A worn two-arm exoskeleton frame needs a link down the wearer's back, from shoulder yoke to waist plate. Datum: centre line, the plane of both plates' rear faces, and the middle of the upper screws.

- Each plate is 10 mm thick and brings four M5x30 screws from the front, on a 30 mm square. The lower group is 265 mm below the upper.
- The yoke's rear rib leaves a notch 50.6 mm wide, closed 25.5 mm above datum, with R2.5 corners.
- From 25 to 240 mm below datum, clear the backbone: at least 20 mm behind the plane at mid-height.
- A control box seats on the rear with M3 screws 17 mm either side of centre, 271.5 and 310.5 mm below datum.
- Five 3.2 mm leads pass under the box and run up the back.
- Load: 240 N downward and 20 N m of twist.
- Sweat; ten a year.

Twist decides the section. A closed box of 50 by 25 mm, with side walls of 2 mm and front and rear walls of 3, works at about 20,000 / (2 x 48 x 22 x 2) = 4.7 MPa in the bow's sides. An open channel of that size would wring.

The middle bows 24 mm back, which clears the backbone. Printing in nylon powder makes the bowed hollow in one piece, without a mould for ten a year.

Solid columns surround the screws, so that tightening doesn't crush the box. Hexagon pockets 13 mm deep hold M5 lock nuts from behind, and the control box gets heat-set inserts. Chamfers of 2 mm let the top corners clear the notch's radii.

The leads lie side by side, 16 mm wide, in a duct of 17 by 11 mm that runs out at the foot. It also drains powder and water. Its upper corners are R5, since the twist peaks there, at an estimated 24 to 31 MPa, still to be tested. Three tunnels on the bow take cable ties.

CAD program (build123d, mm):

```python
"""Spine.

x points to the wearer's left, y to the rear and z up. The origin lies on the centre line, in the plane of the plates' front faces
and 95 above the middle of the upper screws, so the brief's datum is at (0, 10, -95).
"""

from functools import cache
from math import cos, radians, sin
from build123d import *

LEFT, RIGHT = SIDES = (1, -1)
PLATE_T = 10
EDGE = 2
YOKE_H = 80
YOKE_DROP = 40
BOLT_SQUARE = 30
YOKE_BOLTS_Z, WAIST_BOLTS_Z = -95, -360
SPINE_W, SPINE_T, SPINE_BOW = 50, 25, 24
SPINE_TOP, SPINE_FOOT, SPINE_WALL, SPINE_SIDE_WALL = -70, -411, 3, 2
WAIST_TOP = -335
NUT_POCKET = 13
SPINE_BOLTS = [(x * BOLT_SQUARE / 2, z + k * BOLT_SQUARE / 2) for z in (YOKE_BOLTS_Z, WAIST_BOLTS_Z) for k in (1, -1) for x in SIDES]
LEAD_D = 3.2
TIE_W, TIE_T, TIE_BAR_T = 2.5, 1, 1.4
SPINE_TIES_AT = (-20, 0, 20)
BOX_Z = -384
BOX_SCREWS = [(x, y) for y in (-17.5, 21.5) for x in (-17, 17)]
DUCT_W, DUCT_D, DUCT_R = 17, 11, 5  # the leads pass the box in a round-cornered slot of the spine, and rise to their plugs from drip loops
UP = (Align.CENTER, Align.CENTER, Align.MIN)
DOWN = (Align.CENTER, Align.CENTER, Align.MAX)


def polar(radius, angle):
    """A point at an angle from the second axis toward the first."""
    return radius * sin(radians(angle)), radius * cos(radians(angle))


def rim(part, axis):
    """The edges of a part's two outermost faces along an axis."""
    faces = part.faces().filter_by(axis).group_by(axis)
    return faces[0].edges() + faces[-1].edges()


def laid(point, heading, normal):
    """On the leads' way, with y along it and z out of the face that they lie on."""
    across = Vector(heading).cross(Vector(normal))
    return Plane(point, x_dir=across, z_dir=across.cross(Vector(heading))).location


def tie_tunnel(leads):
    """The way for a cable tie under a bar in the face z = 0; so many leads run along y."""
    way_t = TIE_T + 0.6
    with BuildPart() as tool:
        with BuildSketch(Plane.XZ):
            RectangleRounded(leads * LEAD_D + 2 * way_t, 2 * (TIE_BAR_T + way_t), way_t)
            Rectangle(leads * LEAD_D, 2 * TIE_BAR_T, mode=Mode.SUBTRACT)
        extrude(amount=TIE_W / 2 + 0.35, both=True)
    return tool.part


def tie_backing(leads):
    """Thickens a wall behind a tie's tunnel."""
    with BuildPart() as part:
        Box(leads * LEAD_D + 7, TIE_W + 5, 5, align=DOWN)
    return part.part


def spine_band(front, rear, top, foot):
    """The spine's side view between two depths: two straight ends and the bow."""
    upper, lower = -YOKE_DROP - YOKE_H, WAIST_TOP
    with BuildSketch(Plane.YZ) as band:
        with BuildLine():
            Polyline((front, upper), (front, top), (rear, top), (rear, upper))
            ThreePointArc((rear, upper), (rear + SPINE_BOW, (upper + lower) / 2), (rear, lower))
            Polyline((rear, lower), (rear, foot), (front, foot), (front, lower))
            ThreePointArc((front, lower), (front + SPINE_BOW, (upper + lower) / 2), (front, upper))
        make_face()
    return band.sketch


def on_bow(angle):
    """On the back of the spine's bow, heading up, so many degrees above its crown."""
    half = (-YOKE_DROP - YOKE_H - WAIST_TOP) / 2
    radius = (half ** 2 + SPINE_BOW ** 2) / (2 * SPINE_BOW)
    up, back = polar(1, angle)
    return laid((0, PLATE_T + SPINE_T + SPINE_BOW - radius * (1 - back), WAIST_TOP + half + radius * up), (0, -up, back), (0, back, up))


SPINE_TIES = [on_bow(angle) for angle in SPINE_TIES_AT]


@cache
def make_spine():
    back = Plane.XZ.offset(-PLATE_T - SPINE_T)
    box_screws = [(x, BOX_Z - y) for x, y in BOX_SCREWS]
    with BuildPart() as room:   # open at the top, between the screws' columns
        extrude(spine_band(PLATE_T + SPINE_WALL, PLATE_T + SPINE_T - SPINE_WALL, SPINE_TOP + 1, SPINE_FOOT + SPINE_WALL), SPINE_W / 2 - SPINE_SIDE_WALL, both=True)
        with BuildSketch(back):
            with Locations(*[(x * 1.3, z) for x, z in SPINE_BOLTS]):
                SlotOverall(23, 14)
            with Locations(*[(x * 1.2, z) for x, z in box_screws]):
                SlotOverall(17, 10)
            with Locations(*[(side * SPINE_W / 2, SPINE_TOP) for side in SIDES]):   # a full wall under the top's chamfers
                Rectangle(2 * SPINE_WALL, 8)
        extrude(amount=SPINE_T, mode=Mode.SUBTRACT)
        with Locations(*SPINE_TIES):
            add(tie_backing(5), mode=Mode.SUBTRACT)
    with BuildPart() as part:
        extrude(spine_band(PLATE_T, PLATE_T + SPINE_T, SPINE_TOP, SPINE_FOOT), SPINE_W / 2, both=True)
        chamfer(rim(part, Axis.X), EDGE)
        add(room.part, mode=Mode.SUBTRACT)
        with Locations(*[back * Pos(x, z) for x, z in SPINE_BOLTS]):
            Cylinder(2.75, SPINE_T, align=UP, mode=Mode.SUBTRACT)
        with BuildSketch(back):     # captive M5 lock nuts
            with Locations(*SPINE_BOLTS):
                RegularPolygon(4.15, 6, major_radius=False)
        extrude(amount=NUT_POCKET, mode=Mode.SUBTRACT)
        with Locations(*[back * Pos(x, z) for x, z in box_screws]):     # M3 heat-set inserts
            Cylinder(2, 8, align=UP, mode=Mode.SUBTRACT)
        with BuildSketch(back):     # the leads' duct, which also lets powder and water out
            with Locations((0, SPINE_FOOT)):
                RectangleRounded(DUCT_W, 2 * (WAIST_TOP - SPINE_FOOT), DUCT_R)
        extrude(amount=DUCT_D, mode=Mode.SUBTRACT)
        with Locations(*SPINE_TIES):
            add(tie_tunnel(5), mode=Mode.SUBTRACT)
    return part.part


result = make_spine()
```
